Design the most heavily loaded wheel before the output stage of a small servo: 1.05 N m at stall, greased. Heights are from the wheel's underside, in mm.

It is driven by a hardened pinion of 9 teeth, module 0.4, 25° pressure angle and shift +0.15, on an axis 9.3 away. The pinion's teeth reach from −0.3 to 1.8. The reduction is to be about 4.1 : 1.

It turns a steel pinion on its own axis: 13 teeth, module 0.5, 20°, shift +0.2. The top 1.8 of that pinion is turned down to tooth stubs 6.3 across, and you fix to those.

Other gears pass 0.3 below. A fixed housing starts at 2.15, and the gear floats upward by 0.2. On the driving pinion's axis a fixed bush comes lower: it is 2.8 across at 2.0 and widens to 4.5 at 2.15. On the far side a rotating collar, 6.8 across, has its axis 11.6 away. We build 100,000 servos a year.

With 37 teeth the reduction is 4.11 : 1. At stall a tooth carries 1.05 / 0.00748 = 140 N, too much for a soft brass wheel this thin. I use phosphor bronze in hard-drawn bar, with a proof stress of 430 MPa; the root is estimated at 328 MPa. The flanks will bed in against the hardened pinion at hard stalls, so this wheel wears first.

The 25° pressure angle and a shift of +0.1 thicken the roots. The tip circle is 15.68 mm, which clears the collar by 0.36 mm. The wheel is 1.7 mm thick, so the stubs stand 0.1 mm above it, and it keeps 0.25 mm to the housing when it floats up. The bush over the driving pinion is nearer: the tips run under its cone, and a wheel of the stubs' full 1.8 mm would keep only 0.01 mm there when it floats up, less than the heights will vary. At 1.7 mm it keeps 0.11 mm.

The blank is turned, broached and hobbed. The bore follows the 13 stubs, 0.03 mm tight on their diameter, and reaches 0.15 mm between them. Their flanks then carry about 123 MPa at stall. The bore has a small countersink on top.

The model, in CadQuery:

```python
"""Third wheel."""

import math
import cadquery as cq


class Teeth:
    """Involute spur teeth."""

    def __init__(self, module, count, shift, topped=0, pressure_angle=20, backlash=0.02):
        self.module = module
        self.count = count
        self.shift = shift
        self.topped = topped  # off the tip diameter
        self.pressure_angle = pressure_angle
        self.backlash = backlash  # off each tooth

    @property
    def tip_d(self):
        return round(self.module * (self.count + 2 + 2 * self.shift) - self.topped, 2)

    @property
    def root_d(self):
        return self.module * (self.count - 2.5 + 2 * self.shift)


WHEEL_3 = Teeth(0.4, 37, 0.1, pressure_angle=25, backlash=0.03)
PINION_3 = Teeth(0.5, 13, 0.2, backlash=0.01)
STUB_3 = 6.3
KEY_DEPTH = 0.15  # how far the wheel's broached bore reaches between the stubs
STUB_PRESS, WHEEL_3_MOUTH = 0.03, 6.7
WHEEL_3_T = 1.7  # 0.1 less than the stubs, so that the tips clear the bush over the driving pinion


def polar(radius, angle):
    return radius * math.cos(angle), radius * math.sin(angle)


def gear_outline(teeth):
    """All teeth of a gear, the first one on +x."""
    pressure = math.radians(teeth.pressure_angle)
    pitch_r, root_r, tip_r = teeth.module * teeth.count / 2, teeth.root_d / 2, teeth.tip_d / 2
    base_r = pitch_r * math.cos(pressure)
    thickness = teeth.module * (math.pi / 2 + 2 * teeth.shift * math.tan(pressure)) - teeth.backlash

    def half_angle(radius):
        roll = math.acos(min(base_r / radius, 1))
        return thickness / (2 * pitch_r) + math.tan(pressure) - pressure - math.tan(roll) + roll

    foot_r = max(base_r, root_r)
    mid_r = (foot_r + tip_r) / 2
    foot, mid, tip = half_angle(foot_r), half_angle(mid_r), half_angle(tip_r)
    step = 2 * math.pi / teeth.count

    outline = cq.Workplane("XY").moveTo(*polar(root_r, -foot))
    for i in range(teeth.count):
        a = i * step
        if foot_r > root_r:
            outline = outline.lineTo(*polar(foot_r, a - foot))
        outline = (
            outline.threePointArc(polar(mid_r, a - mid), polar(tip_r, a - tip))
            .threePointArc(polar(tip_r, a), polar(tip_r, a + tip))
            .threePointArc(polar(mid_r, a + mid), polar(foot_r, a + foot))
        )
        if foot_r > root_r:
            outline = outline.lineTo(*polar(root_r, a + foot))
        outline = outline.threePointArc(polar(root_r, a + step / 2), polar(root_r, a + step - foot))
    return outline.close()


def keyed_bore(teeth, stub_d, depth):
    """The broached bore of a wheel, a press fit on its pinion's stubs."""
    return (
        gear_outline(teeth)
        .extrude(depth)
        .intersect(cq.Workplane("XY").circle((stub_d - STUB_PRESS) / 2).extrude(depth))
        .union(cq.Workplane("XY").circle(stub_d / 2 - KEY_DEPTH).extrude(depth))
    )


mouth = cq.Solid.makeCone(WHEEL_3_MOUTH / 2 - 1, WHEEL_3_MOUTH / 2, 1, pnt=cq.Vector(0, 0, WHEEL_3_T - 1))

result = (
    gear_outline(WHEEL_3)
    .extrude(WHEEL_3_T)
    .cut(keyed_bore(PINION_3, STUB_3, WHEEL_3_T))
    .cut(cq.Workplane(obj=mouth))
)
```
